A cover is needed for the shelf side of a shop robot's right-hand post, to hide its metal and cables. Heights are from the floor, other sizes from the post's centreline on the cover's visible face.

- Shelf brackets 70 mm wide and 36 mm high press on it, their tops at 259, 535 and 808, and so does an ear of the same size that holds the screen, its top at 908. Each has M5 screws at ±15, 20 mm under its top, and 4 mm dowels 10 mm lower. The post lies 1.5 mm behind the visible face.
- A light line on the centreline, from 268 to 878, must show between the brackets.
- A curved outer cover, 2 mm thick, ends 53 mm ahead and 33 mm outboard, and 49 mm behind and 17 mm outboard, measured on its outer face. Close the gaps to it.
- The base's roof is at 208. The head's lower edge crosses the centreline at 948 and falls to the rear at 25 degrees.
- A 20 x 10 mm plug passes at height 850, 32 mm ahead.
- Shoppers touch it. 100 a year.

The brackets clamp this cover against the post, so it lies in the shelves' load path. A plastic sheet would creep there and let the screws go slack. I use 1.5 mm mild steel, laser-cut, folded and powder-coated white.

Both long edges fold outward to meet the outer cover: the front one by 77 degrees, the rear one by 60, because the two gaps differ in depth. The lower end stops 1.5 mm above the roof, and the upper end follows the head's slope with a small gap.

The screws pass through 5.5 mm holes. The dowels have 4.5 mm holes, so the cover can hang on them during assembly but doesn't disturb the brackets' position. Three slots 6 mm wide show the light and stop short of the brackets. An upright slot of 30 x 12 mm passes the plug and takes a grommet. Its front edge lies 5.6 mm from the start of the front bend; this sheet wants 4.5 mm, two thicknesses plus the bend radius, or folding pulls the slot out of shape. This is why the corner of the front fold lies 46 mm ahead, with the fold 30.7 mm long from that corner to end at the outer cover. A corner 3 mm further back, with a fold of 72 degrees, would leave only 2.8 mm. The cut edges are broken by 0.25 mm, since hands reach them.

The model, in build123d:

```python
"""Right inner cover.

Drawn where it stands in the robot: x to the rear, y to the right, z up from the floor.
The post's centreline is at x = 35, and the visible face at y = 195.5.
"""

import functools
import math
from build123d import *

sin, cos, tan = (lambda angle, f=f: f(math.radians(angle)) for f in (math.sin, math.cos, math.tan))
X, Y, Z = Vector(1, 0, 0), Vector(0, 1, 0), Vector(0, 0, 1)
SIDES = (-1, 1)  # left, right; also front, rear
CLEAR = {3: 3.4, 4: 4.5, 5: 5.5, 6: 6.6, 8: 9, 10: 10.5}
PLATE = 3
HEAVY = 6
EDGE_BREAK = 0.25  # on the cut edges, which a hand meets
PLATE_BEND, HEAVY_BEND = 4, 8  # inside radii in 3 and 6 mm sheet; thinner sheet is bent at its thickness
BASE_TOP = 208
UP_IN, COVER_T, COVER_LIFT = 195.5, 1.5, 1.5  # inner cover; it ends clear of the formed roof
COVER_FOLDS = ((-11, 77, 30.7), (74, 60, 18))  # front and rear fold: x, angle, length; the front bend stays clear of the cables' slot
CORE_X = 35
CORE_Y = UP_IN + COVER_T
CORE_SCREW = 15
LIGHT_SLOT = 6
SHELF_Z = (262, 535, 808)
SHELF_RIM = 13
BRACKET_H = 36
BRACKET_DROP = 20
DOWEL_DROP = 30
BRACKET_Z = (SHELF_Z[0] - PLATE, *SHELF_Z[1:])  # the screen's foot lies between the lowest shelf and its brackets
TIE_Z = 908
FEED_X = 3
FEED_Z = 850
FEED_SLOT = (30, 12)
HEAD_LEAN = 25
HEAD = Plane(origin=(4, 0, 1040), x_dir=(cos(HEAD_LEAN), 0, -sin(HEAD_LEAN)), z_dir=(sin(HEAD_LEAN), 0, cos(HEAD_LEAN)))
SEAM_Z = -70


def seam_z(x):
    """The height at which the uprights' covers end, a millimetre under the head."""
    return HEAD.origin.Z + (SEAM_Z - 1) / cos(HEAD_LEAN) - (x - HEAD.origin.X) * tan(HEAD_LEAN)


def fold(at, out, toward, t, leg, angle=90):
    """Section of a bend and its straight leg. It starts at a point of the sheet's inner face, heading out, and turns toward that side."""
    r = {PLATE: PLATE_BEND, HEAVY: HEAVY_BEND}.get(t, t)
    arc = lambda radius, a: Vector(radius * sin(a), r - radius * cos(a))
    run = Vector(cos(angle), sin(angle)) * leg
    with BuildSketch(Plane(origin=at, x_dir=out, z_dir=Vector(out).cross(Vector(toward)))) as section:
        with BuildLine():
            for radius in (r, r + t):
                ThreePointArc(arc(radius, 0), arc(radius, angle / 2), arc(radius, angle))
            Line(arc(r, 0), arc(r + t, 0))
            if leg:
                Polyline(arc(r, angle), arc(r, angle) + run, arc(r + t, angle) + run, arc(r + t, angle))
            else:
                Line(arc(r, angle), arc(r + t, angle))
        make_face()
    return section.sketch


def break_edges(part, by):
    """Chamfers a sheet along its outline, its openings and its holes; by = 0 leaves it as the laser cuts it."""
    normals = {}
    for face in part.faces():
        for edge in face.edges().filter_by(lambda e: e.length > (10 if e.geom_type == GeomType.LINE else 5)):
            normals.setdefault(edge, []).append(face.normal_at(edge @ 0.5))
    if by:
        chamfer([edge for edge, sides in normals.items() if sides[0].get_angle(sides[-1]) > 45], by)


FIXING_Z, DOWEL_Z = ([z - drop for z in (*BRACKET_Z, TIE_Z)] for drop in (BRACKET_DROP, DOWEL_DROP))  # rows of the brackets and the screen's ears
LIGHT_SLOTS = [(low + SHELF_RIM, high - BRACKET_H - 6) for low, high in zip(SHELF_Z, (*SHELF_Z[1:], TIE_Z))]


@functools.cache
def inner_cover():
    """The right one, drawn in place."""
    low, roots = BASE_TOP + COVER_LIFT, [x - s * 2 * COVER_T * tan(angle / 2) for s, (x, angle, _) in zip(SIDES, COVER_FOLDS)]
    with BuildPart() as cover:
        with BuildSketch(Plane.XZ.offset(-CORE_Y)):
            Polygon((roots[0], low), (roots[1], low), *[(x, seam_z(x)) for x in roots[::-1]], align=None)
            for rows, d in ((FIXING_Z, CLEAR[5]), (DOWEL_Z, CLEAR[4])):
                with Locations([(CORE_X + s * CORE_SCREW, z) for s in SIDES for z in rows]):
                    Circle(d / 2, mode=Mode.SUBTRACT)
            for start, end in LIGHT_SLOTS:
                with Locations((CORE_X, (start + end) / 2)):
                    SlotOverall(end - start, LIGHT_SLOT, rotation=90, mode=Mode.SUBTRACT)
        extrude(amount=COVER_T)
        for s, root, (x, angle, length) in zip(SIDES, roots, COVER_FOLDS):
            way, setback = Vector(s * cos(angle), sin(angle)), abs(x - root)
            start = Vector(x, UP_IN) + way * setback
            extrude(fold((root, CORE_Y, low), X * s, Y, COVER_T, 0, angle), amount=seam_z(max(root, start.X)) - low, dir=Z)
            end, leg = start + way * (length - setback), length - setback
            with BuildSketch(Plane(origin=start, x_dir=way, z_dir=way.cross(Z))):
                Polygon((0, low), (leg, low), (leg, seam_z(end.X)), (0, seam_z(max(root, start.X))), align=None)
            extrude(amount=-s * COVER_T)
    return cover.part


edge = EDGE_BREAK

with BuildPart() as cover:
    add(inner_cover())
    with BuildSketch(Plane.XZ.offset(-CORE_Y)):
        with Locations((FEED_X, FEED_Z)):
            SlotOverall(*FEED_SLOT, rotation=90)  # for the screen's cables
    extrude(amount=COVER_T, mode=Mode.SUBTRACT)
    break_edges(cover.part, edge)

result = cover.part
```
